This chamber leads water from a pool cleaner's foot to a rocking hammer, which shuts two passages in turn. Datum: the floor under the foot's centre, x forward.

The hammer rocks about a crosswise axis at x = 80.1, z = 107.8 mm. It is a 22° wedge, 35 mm wide, nose radius 4.5, flanks ending 75 mm from the axis, side edges bevelled 0.8. It must swing 15°. The tube leans 50° above the floor; a 4 mm ASA wall in the tube's direction starts 8.3 mm beyond the axis and parts the passages. Below, an ASA flange at z = 22.5 has an inlet from x = -30 to 32.4, 37 wide. The ASA body leaves 36 mm above the wall's plane at the flange, 31.5 higher up, 32 below and 28 sideways, but only 20.1 to each side of the middle where its grooves hold the wall's edges. Its two side mouths need a dark floor on the flange, x = -7 to 38, 32 mm out.

Shut ports see 30 kPa, with 100 kPa pulses. 30,000 a year.

The body, flange and wall it is fixed to are ASA, so this is ASA too, moulded and cemented in. One long core from the foot end forms throat and seat, with 1° of draft on the sides.

The seat is a V with a tip radius of 4.7 mm, 0.2 mm more than the hammer's nose. Its flanks open 18.4° each: half of 22° plus 15°, less a little for that play. The side walls stand 36 mm apart at the tip, so the hammer has 0.5 mm a side.

One window through both flanks makes the two ports, 62 mm long up the tube and 26 to 27.5 mm wide. The hammer overlaps their sides by about 3 mm; those ledges are stop and seal. They take the beats, so the seat is 3.5 mm thick and the sides 3 mm, with 1 mm radii at the roots and 5 mm port corners. The throat is 2 mm. A fork at the tip takes the wall, and two 1.8 mm feet floor the mouths.

The part in build123d (millimetres):

```python
"""Valve chamber. Throat and V-seat, with one port to each passage; the hammer rocks in the V's tip.

The origin is on the hammer's axis, not on the floor: z runs up the leaning tube, x across it, forward and down.
s is measured up the tube too, with the hammer's axis at PIVOT_S."""

import math
from build123d import *

def sin(degrees):
    return math.sin(math.radians(degrees))


def cos(degrees):
    return math.cos(math.radians(degrees))


def tan(degrees):
    return math.tan(math.radians(degrees))


TILT = 50
AXIS_Z = 17
BODY = Plane(Location((0, 0, AXIS_Z), (0, 90 - TILT, 0)))
DRAFT = 0.7
PLAY = 0.15  # a side, between mouldings that slide into each other
BOND = 0.1  # gap that the solvent cement fills between two ASA mouldings
RIB = 1.5
VALVE_U, PIVOT_S = 3, 121
WEDGE, SWING = 22, 15
HAMMER_REACH = 77
HAMMER_TIP = 4.5
HAMMER_WIDTH = 35
HAMMER_CORNER = 1.5
CHAMBER_WALL, CHAMBER_SIDE, CHAMBER_DRAFT, THROAT, SIDE_PLAY, TIP_PLAY = 2, 3, 1, 29, 0.5, 0.2
SEAT_WALL, CHAMBER_FILLET = 3.5, 1
PORT_TOP, PORT_SILL, PORT_WIDTH, PORT_CORNER = 6, 68, 26, 5
FLANK = math.sqrt((HAMMER_REACH - HAMMER_CORNER) ** 2 - (HAMMER_TIP - HAMMER_CORNER) ** 2)
SEAT = (WEDGE + SWING) / 2 - math.degrees(math.asin((TIP_PLAY - 0.02) / FLANK))
APEX = HAMMER_TIP + TIP_PLAY + SEAT_WALL
WING_FRONT, WING_HALF, WING = -7, 32, 1.8  # the floors of the mouths
DIVIDER = 4
GROOVE_Y = 20.1
FLANGE_TOP = 22.5
GULLET_FRONT = 38


def chamber_half(s):
    """Half the outer width of the valve chamber."""
    return HAMMER_WIDTH / 2 + SIDE_PLAY + CHAMBER_SIDE + (PIVOT_S - s) * tan(CHAMBER_DRAFT)


def chamber_depth(s):
    """Half the outer depth of the valve chamber's throat, at its corners."""
    return THROAT + CHAMBER_WALL + (PIVOT_S - PORT_SILL - s) * tan(CHAMBER_DRAFT)


def wedge_profile(tip, angle, reach, plane=Plane.XZ):
    """A V with a round tip about the plane's origin that opens downward; angle is that of one flank."""
    with BuildSketch(plane) as profile:
        with BuildLine():
            x, z = tip * cos(angle), tip * sin(angle)
            end = x + (z + reach) * tan(angle)
            ThreePointArc((-x, z), (0, tip), (x, z))
            Polyline((x, z), (end, -reach), (-end, -reach), (-x, z))
        make_face()
    return profile.sketch


def chamber_solid(seat_inset, inset, side_inset, below):
    """The valve chamber's outside, or its inside; the middle of the V's round tip is the origin."""
    with BuildPart() as part:
        extrude(wedge_profile(APEX - seat_inset, SEAT, below), amount=40, both=True)
        for z in (-below, 2 * APEX):
            with BuildSketch(Plane.XY.offset(z)):
                depth, half = chamber_depth(PIVOT_S + z) - inset, chamber_half(PIVOT_S + z) - side_inset
                ridge = depth + half * tan(DRAFT)  # it follows the draft of the body halves
                Polygon((ridge, 0), (depth, half), (-depth, half), (-ridge, 0), (-depth, -half), (depth, -half), align=None)
        loft(ruled=True, mode=Mode.INTERSECT)
    return part.part


def chamber_hollow():
    """The valve chamber's inside, rounded where seat and throat meet the side walls."""
    with BuildPart() as part:
        add(chamber_solid(SEAT_WALL, CHAMBER_WALL, CHAMBER_SIDE, 175))
        sides = part.faces().sort_by(Axis.Y)
        fillet(ShapeList(sides[0].edges() + sides[-1].edges()).filter_by(Axis.X, reverse=True), CHAMBER_FILLET)
    return part.part


VALVE = BODY.location * Location((VALVE_U, 0, PIVOT_S))
VALVE_FOOT = Plane(VALVE.inverse() * Location((0, 0, FLANGE_TOP)))


def chamber_wings():
    """Feet that lie on the foot flange, in the two mouths; they end at the flange's wall behind the mouths, the gullet."""
    front, rear = [VALVE_FOOT.from_local_coords(corner).X for corner in ((WING_FRONT, 0, 0), (GULLET_FRONT - PLAY, 0, WING))]
    with BuildPart() as part:
        with Locations((front, 0, -PIVOT_S)):
            Box(rear - front, 2 * WING_HALF, PIVOT_S, align=(Align.MIN, Align.CENTER, Align.CENTER))
        split(bisect_by=VALVE_FOOT.offset(WING), keep=Keep.BOTTOM)
    return part.part


def chamber_ports():
    """One window with round corners through both flanks of the V-seat."""
    with BuildPart() as part:
        with BuildSketch(Plane.YZ) as port:
            top = PORT_WIDTH / 2 + (PORT_SILL - PORT_TOP) * tan(DRAFT)
            Polygon((-PORT_WIDTH / 2, -PORT_SILL), (PORT_WIDTH / 2, -PORT_SILL), (top, -PORT_TOP), (-top, -PORT_TOP), align=None)
            fillet(port.vertices(), PORT_CORNER)
        extrude(amount=2 * THROAT, both=True)
    return part.part


with BuildPart() as part:
    add(chamber_solid(0, 0, 0, 170))
    add(chamber_wings())
    # Fork for the dividing wall
    with BuildSketch(Plane.XZ):
        gap = DIVIDER / 2 + BOND
        Polygon((gap, APEX - 1.5), (gap + RIB, APEX - 1.5), (gap + RIB - 0.1, APEX + 3), (gap + 0.3, APEX + 3), (gap, APEX + 2), align=None)
        mirror(about=Plane.YZ)
    extrude(amount=GROOVE_Y - BOND, both=True)
    add(chamber_hollow(), mode=Mode.SUBTRACT)
    add(chamber_ports(), mode=Mode.SUBTRACT)
    split(bisect_by=VALVE_FOOT, keep=Keep.TOP)

result = part.part
```
